- Gives a laboratory instrument's keypad its 26 keys; each presses a switch on a board behind. 200 a year.
- Datum: the plane of eight post shoulders, at the middle of the key field; x right, z up.
- Housing openings, width × height: 26 × 12 at x -88, -56; 17 × 12 at x 51, 73, 95 (both at z 23, 7.5, -8, -23.5); 19 × 12 at x 0, z 23 and 7.5; 20 × 21 at x ±22, z 15; 28 × 12 at x ±17, z -15. Their corner radius is 7.5 mm at the 20 × 21 openings and 3 mm at the others.
- The housing's front is a cylinder of 726.5 mm radius about a vertical axis, 13 mm before the datum at x 0.
- Posts, 5.5 mm across, run back from the shoulders at x -72, -37, 37.5, 84 and z -16, 15, and the board is screwed to their ends. The shoulders are 6.8 mm across.
- The board, 212 × 63 mm, lies 6.8 mm behind the datum. Its switches are 5.1 mm high, centred behind the keys.
- Keys must be felt with gloves and must not rest on their switches.

Loose keys would mean 26 pieces to place and retain. One silicone moulding makes them all, with a 1 mm web as the spring.

Between datum and switch there is 6.8 - 5.1 = 1.7 mm. The web takes 1 mm and a 6 mm plunger 0.5 mm, which leaves 0.2 mm free, so no key is held down.

The web must not float. Behind it there is 6.8 - 1 = 5.8 mm to the board. Collars of that length would only just touch the board, and a mat moulded 0.2 mm short could float by as much as the plungers' gap. So the eight collars are 6.1 mm long: the board squeezes them by 0.3 mm, which presses the web against the shoulders, and a mat 0.2 mm short is still squeezed by 0.1 mm. Their 5.3 mm holes stretch over the 5.5 mm posts and hold the mat during assembly.

Each key starts 0.3 mm clear of its opening all round and tapers by 1° toward the front, for the mould and for free movement. The tops follow the housing's curve and stand 0.6 mm proud, so a gloved finger finds them. The web is as long and as wide as the board.

The part in FreeCAD (millimetres):

```python
"""Key mat. Silicone keys on one web. Each has a plunger just clear of its switch, and the board squeezes eight collars, which hold the web against the posts' shoulders. The collars are drawn free.

The brief's datum lies at x -293, y -184, z 477 here, and the keys face -y.
"""

import math
import FreeCAD as App
import Part
from FreeCAD import Vector

Y = Vector(0, 1, 0)


def slope(angle):
    return math.tan(math.radians(angle))


LEFT = -407
WALL = -179
MID = (LEFT + WALL) / 2
TOP = 585
FACE_Y, BOW = -188, 9  # the front at its corners, and how far it swells
BOW_R = ((WALL - LEFT) ** 2 / 4 + BOW**2) / (2 * BOW)
DISPLAY_H = 41
KEY_FLOOR, MAT_T, KEY_BOARD_Y, KEY_BOARD = -184, 1, -177.2, (212, 63)
SWITCH_H, PLUNGER_D, PLUNGER_GAP, KEY_COLLAR_D = 5.1, 6, 0.2, 9  # B3SL-1022P
COLLAR_SQUEEZE = 0.3  # the board shortens the collars by so much
KEY_ROWS, KEY_Z = (500, 484.5, 469, 453.5), 477
KEYS = [
    *[(x, z, 25, 11) for z in KEY_ROWS for x in (-88, -56)],
    (-22, 492, 19, 20), (0, KEY_ROWS[0], 18, 11), (0, KEY_ROWS[1], 18, 11), (22, 492, 19, 20), (-17, 462, 27, 11), (17, 462, 27, 11),
    *[(x, z, 16, 11) for z in KEY_ROWS for x in (51, 73, 95)],
]  # from the middle, level, width, height
KEY_POSTS, KEY_POST_D = [(x, z) for x in (-72, -37, 37.5, 84) for z in (461, 492)], 5.5


def boss(d, points, way, length):
    return [Part.makeCylinder(d / 2, length, p, way) for p in points]


def panel(x0, x1, z0, z1, radius, y):
    """A rectangle with round corners, upright at this y."""
    k = radius * (1 - math.sqrt(0.5))

    def at(x, z):
        return Vector(x, y, z)

    return Part.Wire([
        Part.LineSegment(at(x0 + radius, z0), at(x1 - radius, z0)).toShape(),
        Part.Arc(at(x1 - radius, z0), at(x1 - k, z0 + k), at(x1, z0 + radius)).toShape(),
        Part.LineSegment(at(x1, z0 + radius), at(x1, z1 - radius)).toShape(),
        Part.Arc(at(x1, z1 - radius), at(x1 - k, z1 - k), at(x1 - radius, z1)).toShape(),
        Part.LineSegment(at(x1 - radius, z1), at(x0 + radius, z1)).toShape(),
        Part.Arc(at(x0 + radius, z1), at(x0 + k, z1 - k), at(x0, z1 - radius)).toShape(),
        Part.LineSegment(at(x0, z1 - radius), at(x0, z0 + radius)).toShape(),
        Part.Arc(at(x0, z0 + radius), at(x0 + k, z0 + k), at(x0 + radius, z0)).toShape(),
    ])


def bow(inset=0):
    """All that lies behind the swelling front."""
    return Part.makeCylinder(BOW_R - inset, TOP + 100, Vector(MID, FACE_Y - BOW + BOW_R, -50))


def key_outline(x, z, w, h, gap, y):
    return panel(MID + x - w / 2 - gap, MID + x + w / 2 + gap, z - h / 2 - gap, z + h / 2 + gap, (7 if 15 < h < DISPLAY_H else 2.5) + gap, y)


def key_solid(key, length=15, taper=1, gap=0.2):
    """A key that narrows towards the front."""
    root = key_outline(*key, gap, KEY_FLOOR)
    tip = key_outline(*key, gap - length * slope(taper), KEY_FLOOR - length)
    return Part.makeLoft([root, tip], True, True)


back, posts = KEY_FLOOR + MAT_T, [(MID + x, z) for x, z in KEY_POSTS]

front = bow(-0.6)
keys = [key_solid(key).common(front) for key in KEYS]
web = Part.Face(
    panel(MID - KEY_BOARD[0] / 2, MID + KEY_BOARD[0] / 2, KEY_Z - KEY_BOARD[1] / 2, KEY_Z + KEY_BOARD[1] / 2, 3, KEY_FLOOR)
).extrude(Y * MAT_T)
plungers = boss(PLUNGER_D, [Vector(MID + x, back, z) for x, z, _, _ in KEYS], Y, KEY_BOARD_Y - SWITCH_H - PLUNGER_GAP - back)
collars = [
    Part.makeCone(KEY_COLLAR_D / 2, KEY_COLLAR_D / 2 - 0.2, KEY_BOARD_Y + COLLAR_SQUEEZE - back, Vector(x, back, z), Y)
    for x, z in posts
]
holes = boss(KEY_POST_D - 0.2, [Vector(x, KEY_FLOOR, z) for x, z in posts], Y, KEY_BOARD_Y + COLLAR_SQUEEZE - KEY_FLOOR)  # stretched over the posts

result = web.multiFuse(keys + plungers + collars).removeSplitter().cut(holes)
Part.show(result)
```
